- Two of these plates, one each side, connect a gripper's travelling nut to a crank; closing the finger pulls on them.
- Pins: 3 mm, 17 mm apart. The front plate of each pair must grip its pins' 3.02 mm seats; the rear one slides over their 2.98 mm shanks.
- Datum: the pair's middle plane. The nut's ear and the crank's eye are 4 mm thick about it and need 0.2 mm of play each side. Plates, pin heads and clips together have 6.2 mm to each side.
- Pull: 280 N per pair at most, so 140 N per plate.
- Lightly greased, inside a closed housing.
- 1,600 a year.

A flat bar with two holes is enough, and one shape should serve front and rear. I cut it by laser from 2 mm stainless 304. A laser edge is too rough and tapered for a press fit, so both holes are drilled, chamfered and reamed in one jig, which also fixes the 17 mm between them.

The holes are 3.00 mm. A 3.02 mm pin seat presses in with 0.02 mm, and a 2.98 mm shank slides through with the same amount of play, so front and rear plates are identical.

The ends are rounded to 3.2 mm radius, leaving 1.7 mm of metal beside each hole. The net section is 3.4 × 2 = 6.8 mm², and 140 N stresses it with 21 MPa. Two millimetres of thickness puts the plate's outer face 4.2 mm from the middle plane, leaving 2 mm for heads and clips. The 0.3 mm chamfer on one side leads the pins in.

CAD program (CadQuery, mm):

```python
"""Drive link. Side plate between nut and crank. As in a chain's joining link, the front plate carries both pins and the rear one is clipped on.
The origin is on one pin's axis, in the face without chamfers. That face lies 2.2 mm from the pair's middle plane on the front plate and 4.2 mm on the rear one,
so that the chamfers of both look to the front, where the pins come from"""

import cadquery as cq

ORIGIN = (0, 0)
LINK_L = 17
LINK_R = 3.2
LINK_T = 2
LINK_PIN_D = 3
LEAD_IN = 0.3

link = (
    cq.Workplane("XY")
    .center(LINK_L / 2, 0)
    .slot2D(LINK_L + 2 * LINK_R, 2 * LINK_R)
    .extrude(LINK_T)
    .faces(">Z")
    .workplane(origin=(0, 0, 0))
    .pushPoints([ORIGIN, (LINK_L, 0)])
    .cskHole(LINK_PIN_D, LINK_PIN_D + 2 * LEAD_IN, 90)
)

result = link
```
